Please close the ends of our gantry rails. Two rails make four open ends a machine, 160 a year.

The rail is an I section, 80 mm high. From the middle of its underside: the foot is 60 wide and 10 high, tapering into a 24 mm web by 14 mm up; the head is 42 wide, from 60 to 80 mm. The web is hollow. The head has a groove in its top, open at the end, with a toothed rack lying in it. Two M5 threads, 14 mm deep, are in the end face at 14.5 mm either side of the middle, 70 mm up.

People brush past at hip height, and water and insects should stay out. The bridge is rolled on and off over this end, so the closure has to come away easily. Keep it within 10 mm of the rail's end.

A flat plate is enough, since nothing loads it beyond a knock. I cut it by laser from 3 mm 6061-T6. At 160 a year that needs no tool, and 3 mm is stiff enough to lie flat on two screws near the top.

The outline follows the rail's own section, so no edge stands out to catch a sleeve, and the corners are rounded by 1 mm. It differs in one place: the groove in the head is not cut out. The cap therefore covers the rack's end as well as the hollow web, and would stop the rack from creeping out.

Two 5.5 mm holes match the rail's threads. With those two screws out, the cap is off and the groove is open. Tumbling takes off the laser's burr, and anodising matches the cap to the rail for wet air.

CAD program (CadQuery, mm):

```python
"""Rail cap."""

import cadquery as cq

CLEAR = {3: 3.4, 4: 4.5, 5: 5.5, 6: 6.6, 8: 9}
RAIL_TOP = 1000
POST = 60
POST_H = 920
RAIL_H, RAIL_WEB, RAIL_HEAD, RAIL_CAP_T = RAIL_TOP - POST_H, 24, 42, 3
RAIL_HALF = [(POST / 2, 0), (POST / 2, 10), (RAIL_WEB / 2, 14), (RAIL_WEB / 2, 60), (RAIL_HEAD / 2, 60), (RAIL_HEAD / 2, RAIL_H)]
RAIL_PORTS = [(-14.5, 70), (14.5, 70)]


def mirrored(half):
    return half + [(-u, v) for u, v in reversed(half)]


def make_rail_cap():
    cap = cq.Workplane("XZ").polyline(mirrored(RAIL_HALF)).close().extrude(RAIL_CAP_T).edges("|Y").fillet(1)
    ports = cq.Workplane("XZ").pushPoints(RAIL_PORTS).circle(CLEAR[5] / 2).extrude(RAIL_CAP_T)
    return cap.cut(ports)


result = make_rail_cap()
```
